- Sliding block of a hand- or motor-driven trim slide for a welding torch; it moves +-30 mm.
- Datum: the middle of the slide's frame; x along the screw, z up from the frame's back.
- Two hardened 12 mm rods run along x at y -27 and 27, z 26. A steel M16 x 2 screw runs between them at y 0, z 26.
- The frame leaves 140 mm between its ends. Its floor is at z 8 and its ends are 42 mm high.
- The next unit is bolted on top with four M6 in a 54 mm square: up to 10 kg, its centre 80 mm above the saddle.
- Screw force: up to 440 N.
- One rod must be reachable from the side for an M6 lock screw or grease nipple.
- 30 a year.

The block has to slide on steel rods and also be the nut of a steel screw. Free-cutting brass does both without bushes, which saves parts in a run of thirty.

Travel sets the length: 140 - 60 = 80 mm. The overhung 10 kg makes about 10 N m, or 190 N on each rod, only 0.2 MPa over bores of that length. The bores are reamed to 12.03 mm.

A thread through all 80 mm would be slow to tap and more likely to bind. An 18 mm relief, 50 mm deep from one end, leaves 30 mm of thread, about fifteen turns.

The block is 80 mm wide and fills z 9 to 52: 1 mm above the floor and 10 mm proud of the frame's ends. The M6 holes on top are 14 mm deep and stop 6 mm above the rod bores. A side thread reaches one rod. Bores and thread are made in one jig to keep them parallel.

The model, in OpenSCAD:

```openscad
// Saddle.

$fn = 96;
eps = 0.01;

TRIM = 30;
FRAME_L = 180;
FRAME_W = 80;
FRAME_WALL = 20;
SADDLE_L = FRAME_L - 2 * FRAME_WALL - 2 * TRIM;
SADDLE_Z = [9, 52];
SLIDE_AXIS = 26;
ROD_Y = 27;
ROD_D = 12;
SPINDLE_D = 16;
SLIDE_HOLES = [-27, 27];
RELIEF_R = 9;
RELIEF_L = 50;
LEAD_IN = 0.5;

// Reamed hole along x with a lead-in of 0.5 at the +x face.
module seat(d) {
    rotate([0, 90, 0]) {
        cylinder(d = d, h = SADDLE_L + 2 * eps, center = true);
        translate([0, 0, SADDLE_L / 2 - LEAD_IN])
            cylinder(r1 = d / 2, r2 = d / 2 + LEAD_IN + eps, h = LEAD_IN + eps);
    }
}

// Blind bore from the -x face, with a conical end.
module relief() {
    translate([-SADDLE_L / 2, 0, 0])
        rotate([0, 90, 0])
            rotate_extrude()
                polygon([
                    [0, -eps],
                    [RELIEF_R, -eps],
                    [RELIEF_R, RELIEF_L],
                    [0, RELIEF_L + 0.6 * RELIEF_R]
                ]);
}

module saddle() {
    difference() {
        translate([-SADDLE_L / 2, -FRAME_W / 2, SADDLE_Z[0]])
            cube([SADDLE_L, FRAME_W, SADDLE_Z[1] - SADDLE_Z[0]]);

        for (y = [-ROD_Y, ROD_Y])
            translate([0, y, SLIDE_AXIS])
                seat(ROD_D + 0.03);

        translate([0, 0, SLIDE_AXIS]) {
            relief();
            rotate([0, 90, 0])
                cylinder(d = SPINDLE_D, h = 2 * SADDLE_L, center = true);
        }

        for (x = SLIDE_HOLES, y = SLIDE_HOLES)
            translate([x, y, SADDLE_Z[1] - 14])
                cylinder(d = 6, h = 14 + eps);

        translate([0, ROD_Y, SLIDE_AXIS])
            rotate([-90, 0, 0])
                cylinder(d = 6, h = FRAME_W / 2 - ROD_Y + eps);
    }
}

saddle();
```
